Please design the squeeze lever of a sealant gun. Four gloved fingers pull it toward a fixed handle, and it drives the feed.

Take the pivot as datum. The lever turns there on a 5 mm rivet, and carries a second 5 mm rivet 13 mm above and 1 mm behind. Each rivet has a hardened bush 7.3 mm across and 10.7 mm long that sits inside the lever. The frame's hub, round the pivot's bush, is 10 mm wide and 14 mm across, and the handle's front edge is a 4.4 mm web, thickened to 10 mm near the hub.

The upper rivet meets 1,500 N, the pivot up to 1,745 N with the fingers at mid-grip. The pull at the lever's far end may not exceed 180 N. It swings 38° and must close over the front of the handle. Open, it rests against the frame's underside, a flat 2.5 mm below the pivot that runs from 12 to 21 mm ahead of it. We need 30,000 a year, for wet and dusty sites.

Balance about the pivot sets the length: 1,500 × 13 / 180 means at least 108 mm. The tip is put 122 mm away, which brings the pull down to 160 N.

The lever is a channel, open to the rear, so that it can close over the handle. Injection moulding in 30% glass-filled nylon gives that shape in one shot, with one core for the channel. The gap is 10.8 mm at the pivot, room for the 10.7 mm bushes.

Each cheek is 4.6 mm thick there. Half the pivot load on a 5 mm rivet gives 872 / (5 × 4.6) = 38 MPa. Lower down, the sides grow shallower toward the tip, where the bending fades.

The finger face is rounded and narrows from about 19 to 13 mm, with a wall behind it of about 4.5 mm at the lower fingers, 3.6 mm at the upper ones and 2.2 mm close under the horn. A short horn ahead of the pivot meets the frame's underside and stops the lever in its open position.

CAD program (CadQuery, mm):

```python
"""Trigger."""

import math

import cadquery as cq

DRAFT, CORE_DRAFT = 1, 0.6
EDGE = 0.8
FAR = 200  # beyond any moulding
PIVOT = (54, -29)
KEEL_Y = -31.5  # the open trigger rests against the keel
DRIVE_PIN = (1, 13)
CHEEK_HALF, NOSE_DEPTH = 10, 5
HORN, TOE, HORN_Y = (-33, -6, 1), (-64, -104, 1.2), KEEL_Y - PIVOT[1]
FINGER_SIDE = [(-35.5, 0, 0), (-25, -12.5, 16), (-25, -26, 14), (-41.5, -43, 35), (-43.5, -80, 30), (-54, -94, 30),
               (-78, -106, 0), (15, -106, 0), (15, 0, 0)]
FINGER_REAR = [(0, 0, 0), (0, -106, 0), (6.5, -106, 0), (8.8, -18, 100), (9.4, -8, 100), (9.4, 0, 0)]
FINGER_LEVELS = (-1, -105, 26)
TRIGGER_SIDE = [(-21, HORN_Y, 10), (-18, HORN_Y, 1), (-10.5, 5, 25), (-1, 21.5, 6.5), (9.5, 18, 7.5), (13, 5, 25),
                (10.5, -7, 15), (-23.5, -46, 30), (-33, -81, 45), (-51, -97.5, 40), TOE, (-45, -20, 1), HORN]
CHEEK = [(-22, 0, 0), (-22, 25, 0), (17, 25, 0), (17, -26, 0)]
GAP_HALF, CHANNEL_R = 5.4, 2
CHANNEL = [(-19, 30, 0), (-19, -5.5, 1), (-27, -7, 2.1), (-21.5, -14, 10), (-21, -27, 15), (-37.5, -44, 28),
           (-39, -81, 25), (-57, -103, 0), (40, -103, 0), (40, 30, 0)]
RIVET_HOLE = 5.1


def outline(corners):
    """A closed wire with rounded corners."""
    points = [cq.Vector(x, y, 0) for x, y, _ in corners]
    wire = cq.Workplane("XY")
    for i, (_, _, radius) in enumerate(corners):
        corner = points[i]
        before = (points[i - 1] - corner).normalized()
        after = (points[(i + 1) % len(points)] - corner).normalized()
        half_angle = before.getAngle(after) / 2
        reach = radius / math.tan(half_angle)
        start, end = corner + before * reach, corner + after * reach
        wire = wire.lineTo(start.x, start.y) if i else wire.moveTo(start.x, start.y)
        if radius:
            middle = corner + (before + after).normalized() * (radius / math.sin(half_angle) - radius)
            wire = wire.threePointArc((middle.x, middle.y), (end.x, end.y))
    return wire.close()


def slab(corners, half):
    """An outline drawn out to both sides of the parting plane, with draft."""
    return outline(corners).extrude(half, taper=DRAFT).mirror("XY", union=True)


def stations(side_view, rear_view, top, bottom, steps):
    """Evenly spaced levels for a loft, each with its front, back and half from the two views."""
    views = [cq.Face.makeFromWires(outline(view).val()) for view in (side_view, rear_view)]
    for i in range(steps + 1):
        y = top - (top - bottom) * i / steps
        level = cq.Edge.makeLine(cq.Vector(-FAR, y, 0), cq.Vector(FAR, y, 0))
        side, rear = ([v.X for v in view.intersect(level).Vertices()] for view in views)
        yield y, min(side), max(side), max(rear)


def trigger_channel():
    """The room in which the handle nests, open to the rear."""
    return (
        outline(CHANNEL)
        .extrude(-CHEEK_HALF)
        .faces(">Z").edges().fillet(CHANNEL_R)
        .rotate((0, 0, 0), (0, 1, 0), -CORE_DRAFT)
        .translate((0, 0, GAP_HALF))
        .intersect(cq.Workplane("XY").box(2 * FAR, 2 * FAR, FAR, centered=(True, True, False)))
        .mirror("XY", union=True)
    )


# finger face, rounded, and narrowing toward the tip
sections = [
    cq.Workplane("XZ", origin=(0, y, 0))
    .moveTo(front + NOSE_DEPTH, half)
    .ellipseArc(NOSE_DEPTH, half, 90, 270)
    .lineTo(back, -half)
    .lineTo(back, half)
    .close()
    .val()
    for y, front, back, half in stations(FINGER_SIDE, FINGER_REAR, *FINGER_LEVELS)
]
finger = (
    cq.Workplane(obj=cq.Solid.makeLoft(sections))
    .intersect(slab(TRIGGER_SIDE, CHEEK_HALF + EDGE))
    .edges(cq.selectors.NearestToPointSelector((HORN[0], HORN[1], CHEEK_HALF / 2)))
    .fillet(EDGE)
)

# flat cheeks and channel
cheeks = slab(TRIGGER_SIDE, CHEEK_HALF).intersect(outline(CHEEK).extrude(FAR, both=True))
rivets = (
    cq.Workplane("XY")
    .pushPoints([(0, 0), DRIVE_PIN])
    .circle(RIVET_HOLE / 2)
    .extrude(FAR, both=True)
)
result = finger.union(cheeks).cut(trigger_channel()).cut(rivets)
```
